The furnace's round inner shell, 525 mm outside, needs an outer wall that leads cooling air up round it. The air, about 170 m³/h, enters at the foot, crosses the roof and must leave just under the lid. Some is to blow out round the heater rods, onto their straps.

Datum: furnace axis, top of the floor plate. The plate is 580 across, and the wall stands on it. Four 14 mm pillars stand inside on radius 273, at 60°, 120°, 240° and 300°, and carry the lid at height 504. A flat ring guides the air at height 460 to 461.5; the outlet lies above it.

Live heater rods, 12 mm thick, pass at height 111, at y = -60, 0 and 60, toward +x and -x; keep 7 mm off them. Live straps, 18 high, leave at 53° and 127°, centred at height 487. Thermocouple bosses of 16 mm sit in the wall at 0° and 180°, height 240, and at 230° and 310°, height 112. A flat duct, 274 wide, stands 2 mm outside at 0°, from height 342 up to the lid. Heated and cooled often. Twenty a year.

At 20 a year a flat blank is the cheapest start: every opening is laser-cut, then the sheet is rolled and welded. Stainless 304, 2 mm thick, stands the heating without paint.

The outside diameter is 570, which leaves a 5 mm ledge on the floor plate for the weld. Inside, the pillars have 3 mm of room and the air a gap of 20.5 mm, where it rises at about 1.3 m/s. The height is 504, up to the lid.

For the outlet I put 28 holes of 26 mm at height 483, between guide ring and lid. They total 0.0149 m². The straps' notches leave another 0.0039 m² open and the rods' windows 0.0036 m², so the air leaves at about 2.1 m/s, about a sixth of it round the rods. The pillars at 240° and 300° stand before two of the holes, which costs at most 5% of the holes' area. None lies at 0° or 10° to either side, where the duct would block them.

The rods get 30 mm windows, which leave 8 mm round live metal. The straps get notches in the rim, 50 wide and 40 deep. The bosses get 16.3 mm holes. Rolling narrows a hole by 0.06 mm at the inner face, so that a 16 mm boss may not go into one cut at 16 mm; these leave it 0.24 mm of play there, which the weld closes.

The model, in FreeCAD:

```python
"""Casing jacket. Leads the cooling air up the shell; it leaves by the holes under the rim, when it has crossed the heaters' ends."""

import math
import FreeCAD as App
import Part
from FreeCAD import Vector

BAR = 40  # profile 40 x 40, slot 8
MID_RAIL_Z = 420
SHEET_T = 2
TRAY_T = 5
TRAY_Z = MID_RAIL_Z + BAR / 2 + TRAY_T
CHAMBER_H = 210
BOARD_T = 50
CASING_FLOOR_T = 3
JACKET_D = 570
JACKET_H = 504
SHELL_ROD_HOLE = 30
LEAD_NOTCH = (50, 40)
LEAD_NOTCH_ANGLES = (53, 127)
JACKET_VENT_D, JACKET_VENT_DROP = 26, 21  # between guide ring and lid
JACKET_VENT_ANGLES = [a for a in range(20, 350, 10) if a not in (50, 60, 90, 120, 130)]  # none at the fume duct, the notches and the seam
LINING_Z = TRAY_Z + CASING_FLOOR_T
RING_Z = LINING_Z + 2 * BOARD_T
PIER_H = 27
PIER_SUNK = 5
PIER_KEY = 2
HEARTH_T = 10
HEARTH_Z = RING_Z + PIER_H - PIER_SUNK - PIER_KEY + HEARTH_T
ROOF_Z = HEARTH_Z + CHAMBER_H
COURSE_H = 100  # height of a ring of the lining inside the shell; the upper thermocouples lie in the joint under the top one
JOINT_Z = ROOF_Z - COURSE_H
ROD_HEATER_PITCH = 60
ROD_HEATER_Z = RING_Z + 12
ROD_HEATER_YS = (-ROD_HEATER_PITCH, 0, ROD_HEATER_PITCH)
PROBE_L = 210
BOSS_D = 16
BOSS_PLAY = 0.3  # rolling takes 0.06 of it at the inner face
PROBES = [(0, JOINT_Z, 110), (180, JOINT_Z, 110), (230, ROD_HEATER_Z, 105), (310, ROD_HEATER_Z, 105)]  # angle, height, radius of the tip
Z = Vector(0, 0, 1)


def sin(degrees):
    return math.sin(math.radians(degrees))


def cos(degrees):
    return math.cos(math.radians(degrees))


def drill(shape, point, d, depth, way):
    return shape.cut(Part.makeCylinder(d / 2, depth, point, way))


def tube(d, bore, length):
    return Part.makeCylinder(d / 2, length).cut(Part.makeCylinder(bore / 2, length))


def radial(angle):
    return Vector(cos(angle), sin(angle), 0)


def wall_holes(shape, foot, probe_d):
    """Passages for the thermocouples through a wall that stands at the height `foot`."""
    for angle, z, tip in PROBES:
        shape = drill(shape, radial(angle) * tip + Z * (z - foot), probe_d, PROBE_L, radial(angle))
    return shape


def rod_windows(shape, d):
    """Wide, so that the live rods stay clear of the sheet; through the jacket's, air blows on their straps."""
    for y in ROD_HEATER_YS:
        for side in (-1, 1):
            way = Vector(side * math.sqrt(d ** 2 / 4 - y ** 2), y, 0)
            shape = drill(shape, Z * (ROD_HEATER_Z - LINING_Z), SHELL_ROD_HOLE, d, way)
    return shape


jacket = tube(JACKET_D, JACKET_D - 2 * SHEET_T, JACKET_H)
jacket = rod_windows(jacket, JACKET_D)

# notches for the lead straps
width, height = LEAD_NOTCH
notch = Part.makeBox(10 * SHEET_T, width, height, Vector(JACKET_D / 2 - 5 * SHEET_T, -width / 2, JACKET_H - height))
for a in LEAD_NOTCH_ANGLES:
    jacket = jacket.cut(notch.rotated(Vector(0, 0, 0), Z, a))

jacket = wall_holes(jacket, LINING_Z, BOSS_D + BOSS_PLAY)
for a in JACKET_VENT_ANGLES:
    start = radial(a) * (JACKET_D / 2 - 2 * SHEET_T) + Z * (JACKET_H - JACKET_VENT_DROP)
    jacket = drill(jacket, start, JACKET_VENT_D, 4 * SHEET_T, radial(a))

result = jacket
Part.show(result)
```
